Users of a cartridge gauge bend a crooked bullet back by turning a screw against its side. They do it with bare fingers and need up to 150 N.

The screw runs in an M5 × 0.8 thread through an aluminium arm. From the cartridge's axis, the arm reaches from 13 to 20.5 mm. Bullets are 5.7 to 11.6 mm in diameter, and the screw must push at least 0.5 mm past first touch. A nylon cap makes the contact: 4 mm in diameter, 5 mm long, with a hole 2.3 mm wide and 3.2 mm deep. It must stay on when the screw is backed off. A lever's hub lies below, its top 18 mm under the screw's axis, so leave finger room there. Make it for 4,000 gauges a year, one in each, used indoors with some oil about.

Finger force sets the head. At 150 N the M5 thread needs about 150 × 2.24 × 0.23 = 77 N·mm. A 16 mm knurled head turns that into 10 N at its rim, plus the cap's rubbing, and stays 10 mm clear of the lever's hub. It is 4 mm thick.

The length under the head is 21 mm. With the smallest bullet pushed 0.5 mm, the head still stands nearly 8 mm off the arm. With the largest, the screw still fills the arm's whole 7.5 mm of thread. The first 2 mm under the head is thread run-out.

The cap goes on a knurled spigot, 2.35 mm across in the 2.3 mm hole, with a 0.3 mm lead. The spigot is 3 mm long and stops short of the hole's bottom, so the push passes through the screw's end face: 150 N on 8.4 mm² is 18 MPa, which nylon can take.

The screw is turned and knurled from 11SMnPb30, then blackened.

CAD program (FreeCAD, mm):

```python
"""Straightening screw."""

from math import pi
import FreeCAD as App
import Part
from FreeCAD import Vector

KNURL_PITCH = 1
KNURL_DEPTH = 0.2
THUMB_M = 5
THUMB_D = 16
THUMB_T = 4
PUSH_SCREW_L = 21
SPIGOT_D, SPIGOT_L, SPIGOT_LEAD = 2.35, 3, 0.3  # knurled, to bite into the nylon tip; this knurl is drawn plain
CHAMFER = 0.5


def knurl(d, height):
    """The grooves round a rim that stands on z = 0."""
    r = d / 2
    outline = Part.makePolygon([
        Vector(r + KNURL_DEPTH, 0, 0),
        Vector(r, KNURL_DEPTH, 0),
        Vector(r - KNURL_DEPTH, 0, 0),
        Vector(r, -KNURL_DEPTH, 0),
        Vector(r + KNURL_DEPTH, 0, 0),
    ])
    groove = Part.Face(outline).extrude(Vector(0, 0, height))
    count = round(pi * d / KNURL_PITCH)
    return Part.makeCompound([
        groove.rotated(Vector(0, 0, 0), Vector(0, 0, 1), i * 360 / count)
        for i in range(count)
    ])


def pin(d, length, z, chamfer):
    """A pin that hangs down from z, chamfered at its lower end."""
    body = Part.makeCylinder(d / 2, length, Vector(0, 0, z - length))
    end = min(body.Edges, key=lambda e: e.CenterOfMass.z)
    return body.makeChamfer(chamfer, [end])


def thumbscrew(length):
    """The knurled head stands on z = 0."""
    grooves = knurl(THUMB_D, THUMB_T)
    head = Part.makeCylinder(THUMB_D / 2, THUMB_T)
    rims = [e for e in head.Edges if isinstance(e.Curve, Part.Circle)]
    head = head.makeChamfer(CHAMFER, rims).cut(grooves)
    shank = pin(THUMB_M, length, 0, CHAMFER)
    return head.fuse(shank)


blank = thumbscrew(PUSH_SCREW_L)
spigot = pin(SPIGOT_D, SPIGOT_L, -PUSH_SCREW_L, SPIGOT_LEAD)

result = blank.fuse(spigot)
Part.show(result)
```
